- Front skin of an oven's controller: shows the displays, covers the keys and keeps spills out.
- Datum: middle of the control strip, on its steel face; x to the right, z up.
- Field: x 89 to 305, z -76 to 76.
- Displays, behind a clear pane flush with the steel (centre; size): (200, 34) 72 x 26; (200, 6) 72 x 20; (185, -17) 42 x 17; (141, 12) 5 x 36.
- A limiter's 27 x 18 body passes through at (115, 42); its 31 x 22 rim lies on this part.
- Switches: 3.5 mm plungers, 0.5 mm proud of the steel in 8 mm holes, travel 0.3 mm, 2.5 N. At (148, -17), (251, 5), (251, -17), (285, -17), (153, -53), (241, -53), (188, -57), (206, -57).
- Wiped with 70% ethanol.
- 300 a year.

One film covers the whole field, so no key has a gap round it for liquid to enter. PET stands ethanol and repeated flexing. At 0.25 mm it gives way easily over the 0.3 mm travel.

The plungers stand 0.5 mm proud, so a flat film would hold them fully pressed. Each key is therefore embossed 0.5 mm, with sloped sides, and its underside just meets the plunger. Keys are 19 x 14, 32 x 14 or 13 x 13 mm, large enough to find with a fingertip.

The keys are formed warm over a plate. Then the windows are routed: four to the displays' sizes, and one of 29 x 20 mm that lets the limiter's body through and hides under its rim. The clear pane is bonded behind the display windows, which closes them.

The film measures 214.5 x 151 mm, just inside the field, and is glued to the steel.

The model, in CadQuery:

```python
"""Overlay. The keys are embossed in the unbroken film, and the pane is bonded behind its windows, so that spills run off.

Drawn lying flat: the brief's z is y here, and z points out from the steel face toward the user.
"""

import cadquery as cq

STRIP_X = 305
BAND = 74
FASCIA_X = 89
FILM_T = 0.25
LIMITER_AT, LIMITER_BODY = (115, 42), (27, 18, 60)
DISPLAYS = [(200, 34, 72, 26), (200, 6, 72, 20), (185, -17, 42, 17), (141, 12, 5, 36)]  # x, z, width, height
KEYS = {(19, 14, 2): [(148, -17), (251, 5), (251, -17), (285, -17)], (32, 14, 6.9): [(153, -53), (241, -53)],
        (13, 13, 6.4): [(188, -57), (206, -57)]}  # width, height and corner radius: places
EMBOSS = 0.5
EMBOSS_INSET = 0.1


def key_outline(w, h, r, inset):
    return cq.Sketch().rect(w - 2 * inset, h - 2 * inset).vertices().fillet(r - inset)


def key_pillows(z, inset):
    pillows = cq.Workplane("XY")
    for (w, h, r), places in KEYS.items():
        base = key_outline(w, h, r, inset)
        top = key_outline(w, h, r, inset + EMBOSS).moved(cq.Location(cq.Vector(0, 0, EMBOSS)))
        pillow = cq.Workplane("XY").placeSketch(base, top).loft()
        for x, y in places:
            pillows.add(pillow.translate((x, y, z)))
    return pillows


def overlay_windows():
    windows = cq.Workplane("XY")
    for x, z, w, h in [*DISPLAYS, (*LIMITER_AT, LIMITER_BODY[0] + 2, LIMITER_BODY[1] + 2)]:
        window = cq.Workplane("XY").box(w, h, FILM_T, centered=(True, True, False)).edges("|Z").fillet(1.2)
        windows.add(window.translate((x, z, 0)))
    return windows


film = (
    cq.Workplane("XY")
    .box(STRIP_X - 0.5 - (FASCIA_X + 1), 2 * (BAND + 1.5), FILM_T, centered=(False, True, False))
    .translate((FASCIA_X + 1, 0, 0))
    .union(key_pillows(FILM_T, 0))
    .cut(key_pillows(0, EMBOSS_INSET))
    .cut(overlay_windows())
)

result = film
```
